A power supply cage hangs in a computer chassis by brackets, and this one holds its left side. Measure x outward from the cage's side, y back from the chassis face, z from the cage's mid-height.

On the cage: a 0.91 mm side sheet with two countersunk holes for M3 screws at y 11, z ±25.5. The screws come from inside the cage, and nothing can be held on their outer ends.

On the chassis: at x 5, two 6-32 screws arrive from the front at z ±31, and two 4 mm clear holes are needed at z ±20.

Pushing a module home can load this bracket with 75 N toward the rear. It may reach 17 mm out from the cage and 43 mm up and down from the middle. We build 10,000 a year.

The bracket is an angle: a foot on the cage's side and a flange behind the chassis face. Galvanised steel of 0.76 mm is stamped and folded in one progressive die.

The foot is 84 mm high and 18 mm deep. The flange reaches 8.7 mm out, which leaves metal round the holes at 5 mm. Its outer corners are rounded to 2 mm.

Both sets of screws need threads in the sheet, because no nut can be held. Collars 0.8 mm high give 1.56 mm of thread: three turns of M3 in the foot, but only two of 6-32 in the flange. The 75 N is shared by two chassis screws, about 38 N each, but it pulls at the foot, and the flange pries on its outer edge, 3.7 mm beyond the screws. Each collar can therefore see 37.5 × 8.3 / 3.7 = 84 N. With two turns, the tightening torque is the thing to test. The 4 mm holes are simply pierced.

The part in FreeCAD (millimetres):

```python
"""Left bracket.

x is measured from the cage's middle: the cage's left side is at x -75, and outward is -x.
y is measured back from the chassis face. The cage's mid-height is at z 50.
"""

import math

import FreeCAD as App
import Part
from FreeCAD import Vector

THIN = 0.76  # modules and brackets
BEND = 0.8  # inside radius in thicknesses
COLLAR = {"tap": 3, "h": 0.8}  # three threads
CHASSIS_COLLAR = {"tap": 3.5, "h": 0.8}  # 6-32 UNC chassis screw
CAGE_W = 150
CAGE_H = 86
FLANGE_UP = 7  # top and bottom brackets
MID = FLANGE_UP + CAGE_H / 2
FOOT, FOOT_SCREW = 18, 11  # brackets' feet
SIDE_H, SIDE_OUT, SIDE_HOLES, SIDE_SCREWS = 84, 8.7, 160, 25.5
SIDE_TAPPED, SIDE_PLAIN, SIDE_HOLE = 31, 20, 4  # from the middle


def collars(body, points, up, form, t):
    """Tapped collars that rise along up from points on the sheet's face."""
    rims = [Part.makeCylinder((form["tap"] + t) / 2, form["h"], p, up) for p in points]
    holes = [Part.makeCylinder(form["tap"] / 2, t + form["h"], p - up * t, up) for p in points]
    return body.fuse(rims).cut(holes)


wall = -CAGE_W / 2
outer = (BEND + 1) * THIN  # outside radius of the bend
z0 = MID - SIDE_H / 2


def line(x1, y1, x2, y2):
    return Part.LineSegment(Vector(x1, y1, z0), Vector(x2, y2, z0)).toShape()


def bend(r):
    """Quarter circle from the foot to the flange."""
    x, y = wall - outer, outer
    d = r * math.sqrt(0.5)
    return Part.Arc(Vector(x + r, y, z0), Vector(x + d, y - d, z0), Vector(x, y - r, z0)).toShape()


# Foot and flange, bent from one sheet
profile = Part.Wire([
    line(wall, FOOT, wall, outer),
    bend(outer),
    line(wall - outer, 0, wall - SIDE_OUT, 0),
    line(wall - SIDE_OUT, 0, wall - SIDE_OUT, THIN),
    line(wall - SIDE_OUT, THIN, wall - outer, THIN),
    bend(BEND * THIN),
    line(wall - THIN, outer, wall - THIN, FOOT),
    line(wall - THIN, FOOT, wall, FOOT),
])
bracket = Part.Face(profile).extrude(Vector(0, 0, SIDE_H))
corners = [
    e for e in bracket.Edges
    if e.BoundBox.XMax < wall - SIDE_OUT + 0.01 and e.BoundBox.ZLength < 0.01
]
bracket = bracket.makeFillet(2, corners)

# Plain holes in the flange
bracket = bracket.cut([
    Part.makeCylinder(SIDE_HOLE / 2, THIN, Vector(-SIDE_HOLES / 2, 0, MID + s * SIDE_PLAIN), Vector(0, 1, 0))
    for s in (-1, 1)
])

# Tapped collars in the foot and the flange
foot_points = [Vector(wall - THIN, FOOT_SCREW, MID + s * SIDE_SCREWS) for s in (-1, 1)]
flange_points = [Vector(-SIDE_HOLES / 2, THIN, MID + s * SIDE_TAPPED) for s in (-1, 1)]
bracket = collars(bracket, foot_points, Vector(-1, 0, 0), COLLAR, THIN)
bracket = collars(bracket, flange_points, Vector(0, 1, 0), CHASSIS_COLLAR, THIN)

result = bracket.removeSplitter()
Part.show(result)
```
